Each arm of our toy robot is a thin shell, open toward the body. This plate closes it from the shoulder to the forearm and hangs it on the shoulder rod. The same plate must serve both arms; 100,000 a year.

Datum is the rod's axis, y back and z up, in mm. The arm's rim runs in front through (-11, 0), (-11, -17.5), (-9.5, -27), (-14, -33) and (-19.2, -36.7), and behind through (11, 0), (11, -17.5), (15, -32.5), (8.5, -40.5) and (-6.4, -49.4). It is rounded over the top at z = 8. The hand below may stay open.

The arm's tabs, 3 wide and 0.25 thick, lie just inside the rim at (±11, -3), (-19.2, -36.7) and (-6.4, -49.4).

The rod has a 2.0 spigot behind a 2.6 square shoulder. A wave washer of 5 mm presses the plate on that shoulder. The arm weighs under 10 g, at most 35 mm from the axis.

The arm asks for 0.1 N × 35 mm = 3.5 N mm of friction at most, so the plate is there to be flat and stiff at the rod more than to be strong. I blank it from 0.38 mm steel sheet, with all holes in the same stroke. With no bends it has no handed side, and turned over it fits the other arm.

The outline follows the arm's rim and ends 3 mm past the forearm tabs, so that these have metal to fold on. Four notches, 3.4 mm long and about 0.4 mm deep, let the tabs pass inside the rim.

The rod's hole is 2.2 mm. It turns freely on the 2.0 mm spigot and still leaves 0.2 mm of bearing on each flat of the square, and more at the corners. Two holes of 14 mm take out 2 × 154 mm² × 0.38 mm, or 0.9 g. The plate is lacquered.

CAD program (FreeCAD, mm):

```python
"""Shoulder plate. Closes the arm toward the body as far as the forearm, and carries it on the rod.

Drawn lying flat, with the rod's axis at the origin: x here is the brief's y (back), y is its z (up), and the thickness runs along z.
"""

import FreeCAD as App
import Part
from FreeCAD import Vector
from math import atan2, cos, degrees, radians, sin, sqrt

TIN = 0.25
TAB_W, TAB_PLAY = 3, 0.4
SLOT_L = TAB_W + TAB_PLAY
ARM_PLATE_T = 0.38
ARM_W, ARM_D, ARM_R = 22, 8.2, 4.8
SHOULDER_CAP = (8, 1.5)  # a rounded end's length, and half its blunt tip
SHOULDER = ((-ARM_W / 2, 0), (ARM_W / 2, 0), ARM_D, ARM_R)
BICEP = ((-ARM_W / 2, -17.5), (ARM_W / 2, -17.5), ARM_D, ARM_R)
ELBOW_TOP = ((-9.5, -27), (11.5, -22), 7.7, 5)
ELBOW_END = ((-10, -28.5), (8.5, -40.5), 7.9, 5.5)
CUFF = ((-14, -33), (-0.5, -46), 7.6, 5.5)
FOREARM = ((-19.2, -36.7), (-6.4, -49.4), 7.9, 6)
WRIST = ((-23.5, -41.5), (-13, -51.5), 6.8, 5.5)
ARM_ROWS = [
    [BICEP, ((-10.5, -23), (11.3, -20), 8.1, 4.9), ELBOW_TOP],
    [ELBOW_TOP, ((-9.9, -27.8), (15, -32.5), 9, 5.5), ELBOW_END],
    [ELBOW_END, ((-12.3, -30.3), (4.7, -44.2), 8.4, 6), CUFF],
    [CUFF, FOREARM, WRIST],
]
ARM_TAB_Z = -3
ARM_TABS = [((-ARM_W / 2, ARM_TAB_Z), 0), ((ARM_W / 2, ARM_TAB_Z), 180), (FOREARM[0], -48), (FOREARM[1], 114)]
ARM_PLATE_END, ARM_PLATE_HOLE, ARM_PLATE_HOLES = 3, 14, [(0, -17), (1, -33.5)]
ROD_HOLE = 2.2
TURNS = range(0, 91, 15)  # sections of a drawn edge


def arm_section(row, cap=(0, 0), turn=0):
    """A section across the arm and its mirror image; on a rounded end, where this has turned by an angle."""
    front, back, depth, radius = row
    side = Vector(0, 0, 1)
    across = Vector(back[0] - front[0], back[1] - front[1], 0)
    left = cos(radians(turn))
    w, d = (tip + (size - tip) * left for size, tip in ((across.Length / 2, cap[1]), (depth, 2)))
    r = 1 + (radius - 1) * left
    k = r * (1 - sqrt(0.5))
    across.normalize()
    rise = cap[0] * sin(radians(turn))
    middle = Vector((front[0] + back[0]) / 2, (front[1] + back[1]) / 2, 0) + side.cross(across) * rise

    def at(x, y):
        return middle + side * x + across * y

    edges = [
        Part.LineSegment(at(r - d, -w), at(d - r, -w)),
        Part.Arc(at(d - r, -w), at(d - k, k - w), at(d, r - w)),
        Part.LineSegment(at(d, r - w), at(d, w - r)),
        Part.Arc(at(d, w - r), at(d - k, w - k), at(d - r, w)),
        Part.LineSegment(at(d - r, w), at(r - d, w)),
        Part.Arc(at(r - d, w), at(k - d, w - k), at(-d, w - r)),
        Part.LineSegment(at(-d, w - r), at(-d, r - w)),
        Part.Arc(at(-d, r - w), at(k - d, k - w), at(r - d, -w)),
    ]
    return Part.Wire([edge.toShape() for edge in edges])


def arm_rim(sections):
    """The face where a stretch of the arm meets its mirror image."""
    form = Part.makeLoft(sections, True, False, False, 8)
    sheet = Part.makePlane(200, 200, Vector(-100, -100, 0))
    return sheet.common(form).Faces[0]


def placed(shape, place, angle):
    """A copy of a shape, turned about z and moved to a place on the plate."""
    copy = shape.copy()
    copy.Placement = App.Placement(Vector(place[0], place[1], 0), App.Rotation(Vector(0, 0, 1), angle))
    return copy


corners = [Vector(*point, 0) for point in (SHOULDER[0], SHOULDER[1], BICEP[1], BICEP[0], SHOULDER[0])]
rim = [Part.Face(Part.makePolygon(corners))]
rim.append(arm_rim([arm_section(SHOULDER, SHOULDER_CAP, turn) for turn in TURNS]))
for rows in ARM_ROWS:
    rim.append(arm_rim([arm_section(row) for row in rows]))

pieces = [face.extrude(Vector(0, 0, ARM_PLATE_T)) for face in rim]
plate = pieces[0].multiFuse(pieces[1:], 1e-5).removeSplitter()

front, back = FOREARM[:2]
end = Part.makeBox(3 * ARM_W, 2 * ARM_W, ARM_PLATE_T, Vector(-1.5 * ARM_W, -ARM_PLATE_END - 2 * ARM_W, 0))
plate = plate.cut(placed(end, front, degrees(atan2(back[1] - front[1], back[0] - front[0]))))

slot = Part.makeBox(3 * TIN, SLOT_L, ARM_PLATE_T, Vector(-1.5 * TIN, -SLOT_L / 2, 0))
for place, angle in ARM_TABS:
    plate = plate.cut(placed(slot, place, angle))
for x, y in ARM_PLATE_HOLES:
    plate = plate.cut(Part.makeCylinder(ARM_PLATE_HOLE / 2, ARM_PLATE_T, Vector(x, y, 0)))
plate = plate.cut(Part.makeCylinder(ROD_HOLE / 2, ARM_PLATE_T))

result = plate
Part.show(result)
```
